A small balancing robot carries its battery above its circuit board, and it will fall over now and then. Design what holds the pack. Five a year, indoors.

Datum: centre of the tray's underside, Y along the pack, in mm.
- It stands on four M3 threaded posts at (±14, ±27).
- The pack is 35 wide, 72 long, 22 high and weighs 110 g. Other packs are 70 to 74 long.
- Foam 2 thick lies under the pack, and foam 3 thick at each end of it.
- A 20 wide hook-and-loop strap goes round pack and tray together.
- The tray is lowered through an opening 80 long in Y.
- The pack's underside may lie at most 5 above the posts, because a lid closes over it.

Height is the tightest limit. With 2 mm of foam, the floor may be 3 mm at most; I make it 2.4 mm. Countersunk screws keep their heads flush in it, with 0.7 mm of plastic left under each cone.

Inside, the tray is 37.5 × 76 mm. The end foams leave 70 mm, so a 72 mm pack squeezes each by 1 mm, and a 74 mm pack by 2 mm. A fence 1.6 mm thick and 9 mm high stops the pack sliding when the robot falls, and the strap holds it down. Outside length is 79.2 mm, which still passes the 80 mm opening.

Notches 21 mm wide in both long sides let the strap lie flat against the pack and keep it from wandering. A 0.8 mm chamfer inside the fence guides the pack in. The tray prints flat in PETG, without supports.

The model, in CadQuery:

```python
"""Battery tray."""

import cadquery as cq

M3_CLEAR = 3.4
SUNK_HEAD_D = 6.8
RIB_Y = 27.0
POSTS = [(x * 14.0, y * RIB_Y) for x in (-1, 1) for y in (-1, 1)]
TRAY_T = 2.4
FENCE_T = 1.6
FENCE_H = 9.0
FENCE_LEAD_IN = 0.8
TRAY_ROOM = (37.5, 76.0)  # takes packs 70 to 74 long between its cushions
PACK = (35.0, 72.0, 22.0)
STRAP_W = 20.0
SIDES = (1, -1)

room = (
    cq.Workplane("XY", origin=(0, 0, TRAY_T))
    .box(*TRAY_ROOM, FENCE_H, centered=(True, True, False))
    .edges("|Z")
    .fillet(1)
)

# notches for the strap
notches = (
    cq.Workplane("XY")
    .pushPoints([(side * (PACK[0] / 2 + FENCE_T), 0) for side in SIDES])
    .rect(2 * FENCE_T, STRAP_W + 1)
    .extrude(TRAY_T + FENCE_H)
)

tray = (
    cq.Workplane("XY")
    .box(
        TRAY_ROOM[0] + 2 * FENCE_T,
        TRAY_ROOM[1] + 2 * FENCE_T,
        TRAY_T + FENCE_H,
        centered=(True, True, False),
    )
    .edges("|Z")
    .fillet(FENCE_T + 1)
    .cut(room)
    .faces(">Z")
    .wires(cq.selectors.LengthNthSelector(0))
    .edges()
    .chamfer(FENCE_LEAD_IN)
    .cut(notches)
    .copyWorkplane(cq.Workplane("XY", origin=(0, 0, TRAY_T)))
    .pushPoints(POSTS)
    .cskHole(M3_CLEAR, SUNK_HEAD_D, 90)
)

result = tray
```
